The electronics cabinet of a mobile robot has a welded steel frame behind thin outer panels. This is the frame's long upright side; the robot has two.

Positions run lengthwise from the robot's middle and upward from the floor plate's top.
- It joins the floor plate at 0, a cross frame at its rear end, at -381, another at 194 to 197, and a brace at 338 to 343, over the lowest 40.
- The deck lies 279 up.
- The outer panel is held by ten M5 screws: at -365, -311, -104, 104 and 311, each 23 and 246 up. Their nuts are fixed on the inside.
- On one robot side a fan 80 mm square reaches in, centred at 55 and 81 up. Air leaves between -303 and -167, 53 to 109 up.
- With the panel off, a technician must reach the units inside.
- The brace loads the front end with up to 600 N, upright.

60 a year, dry indoor use.

Welded to the floor and both cross frames, a flat sheet on edge makes the cabinet stiff in its length, and it needs no folds. I use 3 mm S235, cut by laser to 724 x 279 mm: from -381 to 343, and up to the deck.

Three windows, 190 mm high with 20 mm corners, open it for hands, fan and air. They are 215, 215 and 180 mm long. The middle one runs from -102.5 to 112.5 and starts 39.5 mm up; the fan's lower edge is at 41, so it passes with 1.5 mm to spare there, and with 1.3 mm at its lower front corner, where the window's rounding begins. The rear one spans all the air slots.

Hands reach in through the windows, and edges left as the laser cuts them would be sharp enough to cut a hand. So they are broken by 0.3 mm on both faces before the frame is welded. The sheet's outline is broken likewise, which is too little to matter to the welds.

What remains is a band of 39.5 mm below, one of 49.5 above, and uprights of at least 25 mm. The brace's 600 N enters at the solid corner below the front window and goes straight on into the floor plate.

The ten screw holes are 5.5 mm and lie in the bands, with nearly 14 mm of metal between hole and window, where the nuts are welded on. One outline serves both sides, as the sheet can be turned over.

The model, in CadQuery:

```python
"""Side frame, drawn flat: x runs lengthwise from the robot's middle, y upward from the ground. The floor plate's top lies at y = 306."""

import cadquery as cq

BASE_H = 300
DECK_Z = 588
DECK_T = 3
PANEL_SCREWS_X = (-365, -311, -104, 104, 311)
PANEL_SCREWS_Z = (329, 552)
FLOOR_T = 6
FRAME_T = 3
FRAME_X = (-381, 343)
FLOOR_Z = BASE_H + FLOOR_T
FRAME_TOP = DECK_Z - DECK_T
EDGE_BREAK = 0.3  # chamfer on both faces, round the windows that hands reach through and round the outline

FRAME_MID = sum(PANEL_SCREWS_Z) / 2

screws = [(x, z) for x in PANEL_SCREWS_X for z in PANEL_SCREWS_Z]

piece = (
    cq.Workplane("XY", origin=(FRAME_X[0], FLOOR_Z, 0))
    .box(FRAME_X[1] - FRAME_X[0], FRAME_TOP - FLOOR_Z, FRAME_T, centered=False)
)

for x, length in ((-235, 215), (5, 215), (228, 180)):
    window = (
        cq.Workplane("XY", origin=(x, FRAME_MID, 0))
        .rect(length, 190)
        .extrude(FRAME_T)
        .edges("|Z")
        .fillet(20)
    )
    piece = piece.cut(window)

result = (
    piece.faces("|Z").edges().chamfer(EDGE_BREAK)
    .faces(">Z").workplane(origin=(0, 0, FRAME_T))
    .pushPoints(screws)
    .hole(5.5)
)
```
